A rod keeps the robot's lifting carrier from drifting backward. Its rear end turns on a pin in the lift's side frame, a 20 mm steel plate. Held by the frame alone, that pin would tilt in its sliding fit, so we want a support on the rod's other side.

Datum: the pin's axis at the frame's outer face, x forward, z outward.
- Rod: 15 mm thick, from z = 2 to 17, eye radius 17 mm, arriving from the front within 6° of level. It pushes backward with up to 10 kN.
- Pin: 20 mm, slid in from outside. Its 35 mm head has one hole for an M4 screw, 14 mm behind the axis. It reaches from z = 30 to the frame's inner face.
- Frame: flat and free for fixing, back to x = −42 and 20 mm up and down.
- The top cover's underside is 35 mm above the axis.

Two per robot, 2,000 a year. It has to come off for service.

With the frame as one side of a fork, only the other side is missing. I make it from one block of S355 flat bar, 61 × 40 × 30 mm, sawn to length. A step 17.5 mm deep is milled into it for the rod, which gets 0.5 mm of play. What remains is a 12.5 mm cheek over the rod and a solid foot 23 mm long behind it.

The step reaches 19 mm behind the axis, so the rod's eye clears the foot by 2 mm. The front is open, where the rod comes in. Two 11 mm holes through the foot, 31 mm behind the pin and 20 mm apart, take M10 screws into the frame. Their play lets the pin line the cheek up before they are tightened.

The 20 mm pin seat lies at least 9 mm inside the cheek's edges. An M4 thread 14 mm behind its axis keeps the pin. Step, seat and holes are cut in one set-up, and the piece is zinc plated.

CAD program (CadQuery, mm):

```python
"""Post cheek. Lies about its pin, with Z away from the frame."""

import cadquery as cq

PIN_D = 20
POST_CHEEK, POST_NOSE, POST_SCREWS = (61, 40, 30), 19, [(-31, 10), (-31, -10)]  # long, high, thick: with the frame it forks the restraint rod
KEEPER_R = 14
PLATE_15 = 15
LINK_GAP = 2
CLIP_PLAY = 0.5
POST_SLOT = LINK_GAP + PLATE_15 + CLIP_PLAY
UP = (True, True, False)

cheek = (
    cq.Workplane("XY", origin=(POST_NOSE - POST_CHEEK[0], 0, 0))
    .box(*POST_CHEEK, centered=(False, True, False))
    .cut(cq.Workplane("XY").box(2 * POST_NOSE, POST_CHEEK[1], POST_SLOT, centered=UP))
    .faces(">Z")
    .workplane(origin=(0, 0, 0))
    .pushPoints([(0, 0)])
    .hole(PIN_D)
    .pushPoints(POST_SCREWS)
    .hole(11)
    .pushPoints([(-KEEPER_R, 0)])
    .hole(4)
)

result = cheek
```
